- Five of these hold a cable trough beside an overhead beam, 335 mm apart. They should be interchangeable. Fifteen a year.
- Datum: the inner of two slots in the beam's underside. The other slot is 38.1 mm further out, and the beam's outer face 57.15 mm out. Both slots take M8 nuts.
- The trough is 80 mm wide, centred 111 mm out, with its floor level with the beam's underside.
- Four places fix the trough by one M4 on its centre line. The fifth also anchors the cable chain, by two M8 set 14 mm to either side of that line.
- Screws come from above, inside the trough.
- Load: 20 N at the trough's centre. Indoors, above head height.

Beam and trough rest on one level, so a flat plate under both is enough. It is 50 mm wide and 168 mm long, and ends 2 mm beyond the trough's outer side. Two 9 mm holes meet the beam's slots.

The load hardly matters: 20 N × 73 mm at the outer beam screw, over a section of 41 × 6 mm, gives 6 MPa. The threads set the thickness. With screws from above and no nuts below, 6 mm gives an M8 nearly five turns. Every bracket has all three threads, one M4 between two M8, so any of them fits any place.

Laser-cut 6061-T6 needs no tooling for fifteen a year; the holes are then drilled and tapped. Corners of 6 mm radius, tumbling and anodising finish it.

CAD program (CadQuery, mm):

```python
"""Chain bracket. The origin lies at the beam's inner slot and x points outward. z = 0 bears on the beam's underside, and z points down."""

import cadquery as cq

CLEARANCE = {2: 2.4, 2.5: 2.9, 3: 3.4, 4: 4.5, 5: 5.5, 6: 6.6, 8: 9}
GRID = 38.1
PLATE_T = 6
CHAIN_ASIDE = 111
CHAIN_BRACKET = (-15, 153, 50)
CHAIN_BOLT_Y = 14

x0, x1, w = CHAIN_BRACKET

result = (
    cq.Workplane("XY")
    .moveTo((x0 + x1) / 2, 0)
    .rect(x1 - x0, w)
    .extrude(PLATE_T)
    .edges("|Z")
    .fillet(6)
    .faces(">Z")
    .workplane(origin=(0, 0, PLATE_T))
    .pushPoints([(0, 0), (GRID, 0)])
    .hole(CLEARANCE[8])
    .faces(">Z")
    .workplane(origin=(CHAIN_ASIDE, 0, PLATE_T))
    .pushPoints([(-CHAIN_BOLT_Y, 0), (CHAIN_BOLT_Y, 0)])
    .hole(8)
    .faces(">Z")
    .workplane(origin=(CHAIN_ASIDE, 0, PLATE_T))
    .hole(4)
)
```
